- Job: one pole of a slide-in contact between the fixed wiring and the exchangeable electronics of a car charger. 32 A, continuous.
- Datum: the M4 threaded hole in the flat end face of a brass terminal. The face is 12 mm wide and looks up.
- Mating pin: round, 5 mm, silvered, lying parallel to the face. It reaches from 4 mm on the wall side of the hole to beyond the clip on the other side.
- The pin comes in endwise from the side away from the wall, its axis 25 mm above the face (24 mm at the earth pole), then moves down 8 mm and rests with its axis 17 mm above the face (16 mm at the earth pole).
- Room: 18 mm wide, 28 mm high (27 mm at the earth pole), 4.5 mm to the wall side of the hole and 13 mm to the other. At all but the middle pole a screw boss narrows it on one side to 6.8 mm from the pin's axis, between 18 and 25 mm above the face.
- Five poles engage almost together by hand, so at most 30 N each. The fitter should feel the end position.
- 500,000 a year.

The contact needs spring force, conductivity and a click. I stamp it from phosphor bronze strip, 0.6 mm thick and 12 mm wide, bend it into a U and silver it. The two leaves carry 2 · 7.2 = 14.4 mm², or 2.2 A/mm².

The leaves lean inward to a waist 2.4 mm apart, then flare to a mouth of 5.6 mm that catches the 5 mm pin. The waist lies 18.8 mm above the face, so the pin snaps past it and rests below, where each leaf is still spread by 0.9 mm (0.7 mm at earth).

At the waist a leaf is spread by 1.3 mm. With 3EI/L³ = 15 N/mm that is at most 19 N, and the push for both leaves is about 18 N when greased. The bending stress nears 450 MPa, so the strip must be spring-hard. That is why the bends have a 1.6 mm inside radius and run across the grain. A 4.3 mm hole takes the M4 screw.

The model, in CadQuery:

```python
"""Docking clip. Two leaves with a waist that the pin clicks past; drawn free, so that each presses on the pin. Fitted with contact grease."""

import math

import cadquery as cq

CLIP_T, CLIP_W, CLIP_R, CLIP_BASE, CLIP_LEAF, CLIP_TIP, CLIP_BEND, CLIP_FLARE, CLIP_HOLE, CLIP_HOLE_Y = 0.6, 12, 1.6, 7.6, 16.2, 3.2, 104.5, 40, 4.3, 4.2


def polar(start, length, angle):
    a = math.radians(angle)
    return (start[0] + length * math.cos(a), start[1] + length * math.sin(a))


# centres of the heel and waist bends, and the directions square to the leaf and the tip
leaf_side = CLIP_BEND - 90
tip_side = leaf_side - CLIP_FLARE
heel = (CLIP_BASE / 2, CLIP_R + CLIP_T)
waist = polar(polar(heel, 2 * CLIP_R + CLIP_T, leaf_side), CLIP_LEAF, CLIP_BEND)

r_in, r_out = CLIP_R, CLIP_R + CLIP_T
heel_mid = (leaf_side - 90) / 2
waist_mid = (leaf_side + tip_side) / 2
tip_outer = polar(waist, -r_in, tip_side)
tip_inner = polar(waist, -r_out, tip_side)

clip = (
    cq.Workplane("XZ", origin=(0, CLIP_HOLE_Y, 0))
    .moveTo(0, 0)
    .lineTo(CLIP_BASE / 2, 0)
    .threePointArc(polar(heel, r_out, heel_mid), polar(heel, r_out, leaf_side))
    .lineTo(*polar(waist, -r_in, leaf_side))
    .threePointArc(polar(waist, -r_in, waist_mid), tip_outer)
    .lineTo(*polar(tip_outer, CLIP_TIP, CLIP_BEND - CLIP_FLARE))
    .lineTo(*polar(tip_inner, CLIP_TIP, CLIP_BEND - CLIP_FLARE))
    .lineTo(*tip_inner)
    .threePointArc(polar(waist, -r_out, waist_mid), polar(waist, -r_out, leaf_side))
    .lineTo(*polar(heel, r_in, leaf_side))
    .threePointArc(polar(heel, r_in, heel_mid), (CLIP_BASE / 2, CLIP_T))
    .lineTo(0, CLIP_T)
    .close()
    .extrude(CLIP_W)
    .mirror("YZ", union=True)
)
clip = clip.cut(cq.Workplane("XY").circle(CLIP_HOLE / 2).extrude(2 * CLIP_T))

result = clip
```
